This fairing closes the gap between an unmanned aircraft's fuselage shell and its left wing. Datum: nose tip, x left, y aft, z up, in mm.

Both neighbours end in an aerofoil: y = L + C·u, z = −30 + T·sin a·(0.706 − 0.536u)·(1 + 0.2 sin a), with u = (1 − cos a)/2.
- Shell, ending at x = 214: L 1088.5, C 850.5, T 158.9. Its outside stands 1.7 proud of that curve.
- Wing skin, starting at x = 380: L 1264, C 578, T 88. Its outside stands 1.0 proud.

The outside must run flush from one to the other. A 4 mm ring backs the inner seam and a 3 mm rib the outer one. A 70 × 50 spar passes through at y = 1612, z = −25.5 and must not be touched. The fairing carries only air pressure, about 0.6 kPa, in sun and rain. We need 40 a year.

Flush ends and a smooth run between them are the whole task, since the load is only air pressure. At 40 a year a single forming tool is affordable, so I form it from ASA sheet, which stands sunlight.

The shape suits a raised tool. From x = 214 to 380 the leading edge moves about 175 mm aft, the trailing edge 97 mm forward, and the height shrinks too. Every side therefore tapers and the sheet draws off. It can be one closed sleeve, with no seam along its edges, trimmed at both ends.

The wall is 1 mm. Its outside starts 1.7 mm proud of the aerofoil and eases to 1.0 mm, which meets both neighbours without a step. That holds only where the formed wall really is 1 mm, because a raised tool shapes the inside. The sleeve and the cap trimmed off its outer end have about 280,000 mm² of surface, over a foot of 93,000 mm². The sheet therefore stretches up to threefold and must start about 3 mm thick, not 1 mm. It won't thin evenly, so the wall of a first piece must be measured at both ends, and the sheet or the tool corrected until the outside is flush. Between the ends the sections follow a hollow curve: the chord is already down to 748 mm at x = 255, so the fairing flares toward the fuselage. The inner end stops 0.18 mm short of the shell for glue.

The model, in CadQuery:

```python
"""Root fairing left."""

import math
import cadquery as cq

HULL_WALL, SKIN = 1.5, 1
CAMBER = 0.2
WING_Z = -30
BLEND_LIFT = 0.2
BLEND = ((140, 985, 1030, 240), (185, 1045, 925, 186), (215, 1090, 848, 158), (255, 1148, 748, 128), (300, 1203, 663, 104), (345, 1243, 604, 92), (380, 1264, 578, 88))
FAIRING_X, FAIRING_BOND = 214, 0.18  # seam with the shell, and its glue line
ROOT_X = 380


def sin(a):
    return math.sin(math.radians(a))


def cos(a):
    return math.cos(math.radians(a))


def steps(a, b, count):
    return [a + (b - a) * k / count for k in range(count + 1)]


def curvatures(rows):
    gaps = [b[0] - a[0] for a, b in zip(rows, rows[1:])]
    bend = [[0.0] * len(rows[0]) for _ in rows]
    for _ in range(40):
        for k in range(1, len(rows) - 1):
            g, h = gaps[k - 1], gaps[k]
            bend[k] = [(3 * ((c - b) / h - (b - a) / g) - (g * p + h * q) / 2) / (g + h) for a, b, c, p, q in zip(*rows[k - 1:k + 2], bend[k - 1], bend[k + 1])]
    return bend


BLEND_CURVATURES = curvatures(BLEND)


def between(rows, bend, at):
    """The row at any station, on a fair curve through the table."""
    k = max(i for i in range(len(rows) - 1) if rows[i][0] <= at or i == 0)
    gap = rows[k + 1][0] - rows[k][0]
    t = (at - rows[k][0]) / gap
    return [(1 - t) * a + t * b + gap * gap / 6 * (((1 - t) ** 3 - 1 + t) * p + (t ** 3 - t) * q) for a, b, p, q in zip(rows[k], rows[k + 1], bend[k], bend[k + 1])][1:]


def outward(surface, s, a):
    """The surface's normal, and that of its section's plane."""
    first, second, third = (surface(s, k) for k in (0, 90, -90))
    across = (second - first).cross(third - first).normalized()
    normal = (surface(s + 0.05, a) - surface(s - 0.05, a)).cross(surface(s, a + 0.05) - surface(s, a - 0.05)).normalized()
    flat = normal - across * normal.dot(across)
    return (normal if flat.dot(surface(s, a) - (second + third) * 0.5) > 0 else normal * -1), across


def grown(surface, s, a, by):
    """The point of the same section that lies a wall's thickness outside the surface (inside, if negative)."""
    if not by:
        return surface(s, a)
    normal, across = outward(surface, s, a)
    lean = normal.dot(across)
    return surface(s, a) + (normal - across * lean) * (by / (1 - lean * lean))


def closed_spline(points):
    return cq.Edge.makeSpline(points, periodic=True, parameters=list(range(len(points) + 1)))


FOIL_ANGLES = [a - 17 * sin(2 * a) + 11 * sin(a) for a in steps(0, 360, 32)[:-1]]


def blend(x, a):
    front, chord, thick = between(BLEND, BLEND_CURVATURES, x)
    u = (1 - cos(a)) / 2
    return cq.Vector(x, front + chord * u, WING_Z + thick * sin(a) * (0.706 - 0.536 * u) * (1 + CAMBER * sin(a)))


FAIRING_STATIONS = steps(FAIRING_X + FAIRING_BOND, ROOT_X, 5)


def fairing_lift(x):
    """Its outside runs flush from the shell's to the wing skin's."""
    return (BLEND_LIFT + HULL_WALL - SKIN) * (ROOT_X - x) / (ROOT_X - FAIRING_X)


def fairing_body(by):
    sections = [
        cq.Wire.assembleEdges([closed_spline([grown(blend, x, a, fairing_lift(x) + by) for a in FOIL_ANGLES])])
        for x in FAIRING_STATIONS
    ]
    return cq.Workplane(obj=cq.Solid.makeLoft(sections))


result = fairing_body(SKIN).cut(fairing_body(0))
```
